- Carries one leg of a walking rover on the body's side plate and houses its electrical socket.
- Datum: the plate's outer face, and the block's middle on it.
- Plate: four M4 screws on 78 mm (along the body) x 74 mm (upright), reaching 8 mm in; two 3 mm dowels 82 mm apart, upright; a 44 x 68 mm window for three 2 mm leads, whose slack loop is 58 mm wide.
- Leg: its upright axis is 58 mm out. Two lugs, 24 mm wide, sit on faces 88 mm apart, each with two M3 screws 14 mm apart, 16 mm out.
- Socket: flange 23.5 x 7.6 x 2.4 mm, 27 mm sideways (to the right, seen from outside) and 27 mm down; mated flanges stand 5 mm apart; plug shell 14 x 6.4 mm; two M2 screws 18.2 mm apart.
- Room: the swinging leg passes 26.2 mm out, at 45 mm to either side of the middle.
- Load: 75 N upward, 140 mm beyond the axis.
- Dust, splashes. 12 a year, no tooling.

The load is modest: 75 N x (140 + 58) mm = 14.9 N m at the plate. Prying about one edge, 81 mm from the far pair of M4 screws, that is 92 N a screw. So mass and lead room shape the block, and it is milled hollow from aluminium 6061-T6, then anodised. Twelve a year don't pay for a casting pattern.

It measures 90 x 88 x 26 mm and is open toward the plate, which leaves the slack loop free. Sides and outer face are 2 mm thick. Material stays only where something is screwed in: solid corners for the M4 threads, and pads 6 mm thick under the lugs for the M3 threads. The dowels share those pads.

At the socket, one corner of the face stays 6 mm thick, with a 1 mm recess inside for the flange. The remaining 5 mm is the distance between mated flanges, so the screws clamp plug and socket on the wall. A 14.4 x 6.8 mm opening passes the plug's shell.

The part in FreeCAD (millimetres):

```python
"""Hip block. Stands on z = 0, open toward the plate; y points down on the rover. The swing collars' lugs lie on its top and bottom."""

import FreeCAD as App
import Part
from FreeCAD import Vector

PITCH = {2: 0.4, 2.5: 0.45, 3: 0.5, 4: 0.7}
CLEARANCE = {2: 2.2, 2.5: 2.7, 3: 3.2, 4: 4.3}
PLAY = 0.1
BODY_W = 52
HIP_Y = 84
POCKET_R = 4
BLOCK_W, BLOCK_T, BLOCK_CHAMFER, BLOCK_EDGE = 90, 26, 5, 1
BLOCK_WALL, BLOCK_PAD, BLOCK_GUSSET = 2, 6, 14  # hollow
BLOCK_SCREWS, BLOCK_TAP = (78, 74), 10
DOWEL_PITCH = 82
DOWEL_HOLE = 2.98
DOWEL_DEPTH = 7
PLUG_AT, PLUG_SCREWS = (-27, 27), 18.2  # each leg plugs into a Micro-D socket (MIL-DTL-83513, 15 ways) that closes its block
PLUG_FLANGE = (23.5, 7.6, 2.4)
PLUG_SHELL, PLUG_SHELL_R = (14, 6.4, 4.95), 1.5  # the plug's shell passes the wall and slides over the socket's nose
PLUG_WALL, PLUG_RECESS, PLUG_SHELF = 5, 1, (-12, 20)  # the wall is as thick as mated flanges stand apart, under a recess in a corner shelf
SPAN = 44  # to the collars' inner faces
LUG_W = 24
LUG_PITCH = 14
SWING_SCREW = 42
BOARD_R = 2


def tapped(d, depth, at):
    """Blind tapped hole, upward from the given point."""
    return [
        Part.makeCylinder(d / 2, depth, at),
        Part.makeCylinder((d - PITCH[d]) / 2, depth + 2 * PITCH[d], at),
    ]


def grid(dx, dy, at=(0, 0)):
    return [(at[0] + i * dx / 2, at[1] + j * dy / 2) for i, j in ((-1, -1), (1, -1), (1, 1), (-1, 1))]


def upright(shape):
    """The vertical edges of a prism."""
    return [e for e in shape.Edges if e.BoundBox.ZLength > 1]


def rounded_prism(points, height, radius):
    """Prism on z = 0 with all its upright edges rounded."""
    outline = Part.makePolygon([Vector(u, v, 0) for u, v in points + points[:1]])
    prism = Part.Face(outline).extrude(Vector(0, 0, height))
    return prism.makeFillet(radius, upright(prism))


BLOCK_LUG_HOLES = [(Vector(x, y, HIP_Y - BODY_W / 2 - SWING_SCREW), Vector(0, -y, 0)) for x, y in grid(LUG_PITCH, 2 * SPAN)]
PLUG_HOLES = [(s * PLUG_SCREWS / 2, 0) for s in (-1, 1)]

x, y, pad = BLOCK_W / 2 - BLOCK_WALL, SPAN - BLOCK_WALL, BLOCK_PAD - BLOCK_WALL
quarter = [(x, y - BLOCK_GUSSET), (x - BLOCK_GUSSET, y), (LUG_W / 2 + pad, y), (LUG_W / 2, y - pad)]
half = quarter + [(-u, v) for u, v in reversed(quarter)]
beside_shelf = quarter + [(PLUG_SHELF[0], y - pad), PLUG_SHELF, (-x, PLUG_SHELF[1])]

block = Part.makeBox(BLOCK_W, 2 * SPAN, BLOCK_T, Vector(-BLOCK_W / 2, -SPAN, 0))
block = block.makeChamfer(BLOCK_CHAMFER, upright(block))
block = block.makeChamfer(BLOCK_EDGE, [e for e in block.Edges if e.CenterOfMass.z > BLOCK_T - 0.01])

for upper, wall in ((half, PLUG_WALL + PLUG_RECESS), (beside_shelf, BLOCK_WALL)):
    room = rounded_prism(upper + [(-u, -v) for u, v in half], BLOCK_T - wall, POCKET_R + 2)
    block = block.cut(room).removeSplitter()

flange = grid(PLUG_FLANGE[0] + 2 * PLAY, PLUG_FLANGE[1] + 2 * PLAY, PLUG_AT)
block = block.cut(rounded_prism(flange, BLOCK_T - PLUG_WALL, BOARD_R + 3 * PLAY))
shell = grid(PLUG_SHELL[0] + 4 * PLAY, PLUG_SHELL[1] + 4 * PLAY, PLUG_AT)
block = block.cut(rounded_prism(shell, BLOCK_T, PLUG_SHELL_R + 3 * PLAY))

holes = []
for u, v in PLUG_HOLES:
    holes.append(Part.makeCylinder(CLEARANCE[2] / 2, BLOCK_T, Vector(PLUG_AT[0] + u, PLUG_AT[1] + v, 0)))
for u, v in grid(*BLOCK_SCREWS):
    holes += tapped(4, BLOCK_TAP, Vector(u, v, 0))
for s in (-1, 1):
    holes.append(Part.makeCylinder(DOWEL_HOLE / 2, DOWEL_DEPTH, Vector(0, s * DOWEL_PITCH / 2, 0)))
for origin, inward in BLOCK_LUG_HOLES:
    holes.append(Part.makeCylinder(3 / 2, BLOCK_PAD + 1, origin, inward))
for hole in holes:
    block = block.cut(hole)

result = block.removeSplitter()
Part.show(result)
```
